Two of these carry a tilting cradle, one at each end; 80 a year. Datum: tilt axis and inner face, distances outward.

- Base: sole 177 mm below the axis. M10 threads ±121 mm across at 13, 45 and 77; Ø8 dowels ±121 at 29, their holes reamed together with the base once both pedestals' bores are in line.
- Seal ring: Ø135 × 6, six M4 on Ø123.
- Steel bearing sleeve: Ø114 from 6 to 44. Its Ø144 flange seats at 44: six M5 on Ø128, three Ø6 pins on Ø134.
- Motor or sensor plate: Ø180, seats at 80, six M5 on Ø170. On the same circle, a Ø6 pin at the top for the plate, and four M5 at 42° to the horizontal for the brake.
- Drum seat: on the outer face at 90, six M4 on Ø190; drum Ø208.
- Trim band: 22 mm wide over the top, M3 screws behind.
- Hatch cover: on the outer face, four M3 ±60 across, 123 and 163 below the axis.

Cables leave the shaft downward at 71 and must swing ±11°, and ±16° when the end buffers are fully pressed. They end at a connector 62 out, 37 mm above the sole, plugged by hand from outside.

Load: 850 N down; 120 N m about the axis, and 580 N m for an instant when the end buffers are fully pressed; −40 to +60 °C.

Stress is no issue here: 850 N on the roughly 6,100 mm² left at the hatch is 0.14 MPa, and 580 N m on a section modulus of about 380,000 mm³ adds 1.5 MPa. Stiffness and access set the shape. I mill it from a 6061-T6 block and anodise it.

The top is a 106 mm radius, just outside the Ø208 drum. Toes 30 mm high widen the foot to 270 mm and take the six M10 screws outside the body.

The bores grow outward, from 114 to 160 to 180 mm, so they are cut from the outer face in one setting. The 160 mm step is a gallery, 36 mm long, where the cables hang slack as the shaft swings.

Below it a hollow of 176 × 66 mm, 70 mm high, leaves walls of 12 and 18 mm. Three 18 mm holes lead the cables down through the 27 mm web between them. A 110 × 44 mm hatch in the outer face lets a hand reach the connector. The hollow's corners have a 12 mm radius for a 20 mm cutter.

CAD program (build123d, mm):

```python
"""Pedestal. Z points outward along the tilt axis, and Y up; z = 0 is the inner face."""

import math
from functools import cache
from build123d import *

PITCH = {3: 0.5, 4: 0.7, 5: 0.8, 6: 1, 8: 1.25, 10: 1.5, 12: 1.75, 16: 2}  # ISO 261 coarse
THREAD_DEPTH = {3: 8, 4: 11, 5: 14, 6: 14, 8: 16, 10: 24, 12: 21, 16: 30}
CLEARANCE = {3: 3.4, 4: 4.5, 5: 5.5, 6: 6.6, 10: 11}  # ISO 273 medium
COUNTERBORE = {3: 6.5, 5: 10, 6: 11}
DRILL_POINT = 118
EDGE, LEAD_IN = 0.5, 1  # chamfers
DOWEL_D = 8
STOUT_D = 6
STOUT_DEPTH = 10
PRESS = 0.02  # the hole that a pin or bush is pressed into is so much under size
AXIS_Z = 260
FOOT_H = 25
BASE_T = 55
ROOT_R = 11  # inside corners that a 20 mm cutter leaves
SHIM_T = 3
DECK_Z = FOOT_H + BASE_T
PEDESTAL_AT, PEDESTAL_T, PEDESTAL_R, PEDESTAL_EDGE = 230, 90, 106, 1.5
PEDESTAL_DROP = AXIS_Z - DECK_Z - SHIM_T
TOE_Y, TOE_H, TOE_ROOT, TOE_CORNER, TOE_SCREW_Y, TOE_SCREW_STEP = 135, 30, 6.5, 4, 121, 32
HATCH_L = 110
HATCH_H = 44
HATCH_DROP = 143
HATCH_SCREW_X = 60
HATCH_SCREW_Y = 20
BAND_W = 22
BAND_SCREW_AT, BAND_SCREW_DROP, BAND_SCREW_ANGLES = 7.5, 38, (15, 45)  # tapped on both sides, so the part suits either end; only the back ones are used
SEAT_PCD = 190
SEAL_D, SEAL_T = 135, 6
SEAL_PCD = 123
SEAL_GAP = 0.4
CABLE_HOLE_D = 18
SLEEVE_D = 114
SLEEVE_PCD = 128
SLEEVE_PIN_PCD, SLEEVE_PIN_ANGLE = 134, 15
GALLERY_D, GALLERY_AT, MOTOR_AT = 160, 274, 310
SHAFT_W, SHAFT_L, SHAFT_H, WAY_STEP, WAY_AT = 66, 176, 70, 24, 297  # the pedestal's hollow and cable ways
PITCH_MOTOR = dict(outside=180, gap=140, bore=112, length=64, stack=52, stator_pcd=170, rotor_pcd=123, screw=5)
BRAKE_SCREW_ANGLE = 42
DOWN = (Align.CENTER, Align.CENTER, Align.MAX)
FLIP = Rot(180, 0, 0)


def polar(radius, angle):
    return radius * math.cos(math.radians(angle)), radius * math.sin(math.radians(angle))


def bolt_circle(pcd, count, z=0, start=0, under=False):
    """Places on a pitch circle, looking up from a face at z, or down from it."""
    return [Pos(*polar(pcd / 2, start + 360 * k / count), z) * (FLIP if under else Pos()) for k in range(count)]


def corners(x, y, z=0, under=False):
    return [Pos(i * x, j * y, z) * (FLIP if under else Pos()) for i in (-1, 1) for j in (-1, 1)]


def radial(radius, angle, z):
    """A place on a round face, looking outward."""
    return Rot(0, 0, angle) * Pos(radius, 0, z) * Rot(0, 90, 0)


def half_section(*points):
    """The half section of a turned piece, from its corners: (diameter, z) or (diameter, z, chamfer)."""
    with BuildSketch(Plane.XZ) as section:
        with BuildLine():
            Polyline(*[(p[0] / 2, p[1]) for p in points], close=True)
        make_face()
        for d, z, size in (p for p in points if len(p) == 3):
            chamfer(section.vertices().sort_by_distance((d / 2, z, 0))[0], size)
    return section.sketch


def plain_holes(places, d, depth):
    with Locations(*places):
        Cylinder(d / 2, depth, align=DOWN, mode=Mode.SUBTRACT)


def blind_holes(places, d, depth, drill, drilled):
    """A tapped or reamed hole, and the drilled hole that runs on under it to the drill's point."""
    point = drill / 2 / math.tan(math.radians(DRILL_POINT / 2))
    with Locations(*places):
        add(hole_form((0, 0), (d, 0), (d, -depth), (drill, -depth), (drill, -drilled), (0, -drilled - point)), mode=Mode.SUBTRACT)


@cache
def hole_form(*points):
    with BuildPart() as form:
        revolve(half_section(*points), Axis.Z)
    return form.part


def tapped_holes(places, d, pitch=None, depth=None):
    pitch, depth = pitch or PITCH[d], depth or THREAD_DEPTH[d]
    blind_holes(places, d, depth, d - pitch, depth + 3 * pitch)


def reamer_drill(d):
    return round(d - 0.25, 1)


def reamed_holes(places, d, depth):
    blind_holes(places, d, depth, reamer_drill(d), depth + 1)


def screw_holes(places, d, depth, sink=0):
    """Clearance holes; with sink, counterbored so deep."""
    plain_holes(places, CLEARANCE[d], depth)
    if sink:
        plain_holes(places, COUNTERBORE[d], sink)


def toe_screws(z):
    return [(y, z + k * TOE_SCREW_STEP) for y in (-TOE_SCREW_Y, TOE_SCREW_Y) for k in (-1, 0, 1)]


def toe_dowels(z):
    return [(y, z - TOE_SCREW_STEP / 2) for y in (-TOE_SCREW_Y, TOE_SCREW_Y)]


def band_screws(radius, z, side):
    """Round the back of a pedestal, which lies toward +X (side 1) or -X (side -1)."""
    leg = Pos(0, -BAND_SCREW_DROP) * radial(radius, 90 - side * 90, z)
    return [leg, *(radial(radius, 90 - side * (90 - angle), z) for angle in BAND_SCREW_ANGLES)]


def plate_pin(z):
    return bolt_circle(PITCH_MOTOR["stator_pcd"], 1, z, 90)


def brake_screws(z):
    return corners(*polar(PITCH_MOTOR["stator_pcd"] / 2, BRAKE_SCREW_ANGLE), z)


def sleeve_pins(z):
    return bolt_circle(SLEEVE_PIN_PCD, 3, z, SLEEVE_PIN_ANGLE)


def hatch_screws(z):
    return corners(HATCH_SCREW_X, HATCH_SCREW_Y, z)


HATCH = Pos(0, -HATCH_DROP, PEDESTAL_T)

gallery, motor, sole = GALLERY_AT - PEDESTAL_AT, MOTOR_AT - PEDESTAL_AT, -PEDESTAL_DROP
underside = lambda y, z, up=0: Pos(y, sole + up, z) * Rot(90, 0, 0)
with BuildPart() as pedestal:
    with BuildSketch() as outline:
        Circle(PEDESTAL_R)
        Rectangle(2 * PEDESTAL_R, PEDESTAL_DROP, align=(Align.CENTER, Align.MAX))
        with Locations((0, sole)):
            Rectangle(2 * TOE_Y, TOE_H, align=(Align.CENTER, Align.MIN))
        fillet([v for v in outline.vertices() if abs(v.Y - sole - TOE_H) < 0.01 and abs(v.X) < TOE_Y - 1], TOE_ROOT)
    extrude(amount=PEDESTAL_T)
    chamfer([e for face in pedestal.faces().filter_by(Axis.Z) for e in face.edges()], PEDESTAL_EDGE)
    with BuildSketch(Plane.XZ.offset(PEDESTAL_DROP)) as sole_plan:
        with Locations((0, PEDESTAL_T / 2)):
            Rectangle(2 * TOE_Y, PEDESTAL_T)
        chamfer(sole_plan.vertices(), TOE_CORNER)
    extrude(amount=-PEDESTAL_DROP - PEDESTAL_R - 1, mode=Mode.INTERSECT)
    revolve(half_section((0, 0), (SEAL_D + SEAL_GAP, 0), (SEAL_D + SEAL_GAP, SEAL_T), (SLEEVE_D, SEAL_T), (SLEEVE_D, gallery, LEAD_IN), (GALLERY_D, gallery), (GALLERY_D, motor),
                         (PITCH_MOTOR["outside"], motor), (PITCH_MOTOR["outside"], PEDESTAL_T - EDGE), (PITCH_MOTOR["outside"] + 2 * EDGE, PEDESTAL_T), (0, PEDESTAL_T)), Axis.Z, mode=Mode.SUBTRACT)
    with BuildSketch(Plane.XZ.offset(PEDESTAL_DROP)):
        with Locations((0, PEDESTAL_T / 2)):
            RectangleRounded(SHAFT_L, SHAFT_W, ROOT_R + 1)
    extrude(amount=-SHAFT_H, mode=Mode.SUBTRACT)
    with BuildSketch(Plane(HATCH)):
        RectangleRounded(HATCH_L, HATCH_H, ROOT_R)
    extrude(amount=-PEDESTAL_T / 2, mode=Mode.SUBTRACT)
    tapped_holes([HATCH * p for p in hatch_screws(0)], 3)
    plain_holes([underside(k * WAY_STEP, WAY_AT - PEDESTAL_AT) for k in (-1, 0, 1)], CABLE_HOLE_D, PEDESTAL_DROP - GALLERY_D / 2 + CABLE_HOLE_D / 2)
    screw_holes([underside(y, z) for y, z in toe_screws(PEDESTAL_T / 2)], 10, TOE_H)
    plain_holes([underside(y, z) for y, z in toe_dowels(PEDESTAL_T / 2)], DOWEL_D, TOE_H)
    tapped_holes(bolt_circle(SEAL_PCD, 6, SEAL_T, under=True), 4)
    tapped_holes(bolt_circle(SLEEVE_PCD, 6, gallery, 30), 5)
    reamed_holes(sleeve_pins(gallery) + plate_pin(motor), STOUT_D - PRESS, STOUT_DEPTH)
    tapped_holes(bolt_circle(PITCH_MOTOR["stator_pcd"], 6, motor) + brake_screws(motor), 5)
    tapped_holes(bolt_circle(SEAT_PCD, 6, PEDESTAL_T), 4)
    tapped_holes([p for side in (1, -1) for p in band_screws(PEDESTAL_R, PEDESTAL_T - BAND_W + BAND_SCREW_AT, side)], 3)

result = pedestal.part
```
